A screw adjusts a swinging frame in a food machine. Its nut has a journal on each side, and a plate on the frame has to engage each one, 1,000 plates a year in all.

Datum: the rear face of the frame's 304 steel web, at the height of the swing axis.

- The web is 30 mm high.
- The journals are 8 mm in diameter and 4.8 mm long, and stand out from a 24 mm barrel. Their axis lies 26 mm behind the web and moves out to 27.2 mm as the frame swings.
- While rice is rolled, the frame presses each journal down with up to 160 N.
- An 8 mm proximity sensor looks at the flat of one plate, 14 mm behind the web and 2.75 mm above datum. It needs solid steel there.

The journal moves in a straight line while the frame swings, so the plate needs an open slot, not a hole. I laser-cut it from 4 mm 304, which welds straight to the web and covers nearly the whole journal.

The plate is 35 mm long and 22 mm high. Its slot is 8.2 mm wide, open at the rear, with its bottom 20.9 mm behind the web. That gives the journal 1 mm to spare inward and lets it move out by 1.2 mm. It also keeps the slot clear of the sensor, whose face ends at 18 mm. The 0.2 mm of play does no harm, because rice between the rollers always presses the same way.

Each prong is 6.9 mm high. At the slot's bottom, 160 × 6.3/31.7 = 32 MPa; at the weld, 160 × 27.2/323 = 13 MPa.

CAD program (build123d, mm):

```python
"""Fork plate. The web's rear face lies at y = 422, and the height of the swing axis is z = 0."""

import math
from build123d import *

def heading(a, b):
    return math.degrees(math.atan2(b[1] - a[1], b[0] - a[0]))


SWING_T = 4
SWING_WEB = 418
SCREW_Y = 448


def side(x):
    """Sketch plane square to x; its axes are y and z."""
    return Plane.YZ.offset(x)


def outline(*corners):
    """A closed sketch through corners (u, v) or (u, v, radius)."""
    runs = []
    for k, corner in enumerate(corners):
        here, radius = Vector(*corner[:2]), corner[2] if len(corner) > 2 else 0
        if radius <= 0:
            runs.append([here])
            continue
        back, on = ((Vector(*corners[n % len(corners)][:2]) - here).normalized() for n in (k - 1, k + 1))
        half = math.acos(back.dot(on)) / 2
        reach = radius / math.tan(half)
        runs.append([here + back * reach, here + (back + on).normalized() * (radius / math.sin(half) - radius), here + on * reach])
    edges = []
    for run, following in zip(runs, runs[1:] + runs[:1]):
        if len(run) == 3:
            edges.append(Edge.make_three_point_arc(*run))
        if (following[0] - run[-1]).length > 1e-6:
            edges.append(Edge.make_line(run[-1], following[0]))
    face = Face(Wire(edges))
    return face if face.normal_at().Z > 0 else -face


def slot(a, b, width):
    with BuildSketch() as sketch:
        with Locations(((a[0] + b[0]) / 2, (a[1] + b[1]) / 2)):
            SlotCenterToCenter(math.dist(a, b), width, rotation=heading(a, b))
    return sketch.face()


def pad(plane, sketch, depth, taper=0, mode=Mode.ADD):
    """Extrudes a sketch or several from the plane; with a taper it narrows as it goes."""
    faces = [plane * (f if depth > 0 else -f) for f in (sketch if isinstance(sketch, list) else [sketch])]
    return extrude(faces, amount=abs(depth), dir=plane.z_dir * math.copysign(1, depth), taper=taper, mode=mode)


def pocket(plane, sketch, depth, taper=0):
    return pad(plane, sketch, depth, taper, Mode.SUBTRACT)


with BuildPart() as fork:
    pad(side(0), outline((SWING_WEB + SWING_T, -11), (SCREW_Y + 9, -11, 3), (SCREW_Y + 9, 11, 3), (SWING_WEB + SWING_T, 11)), SWING_T)
    pocket(side(0), slot((SCREW_Y - 1, 0), (SCREW_Y + 20, 0), 8.2), SWING_T)

result = fork.part
```
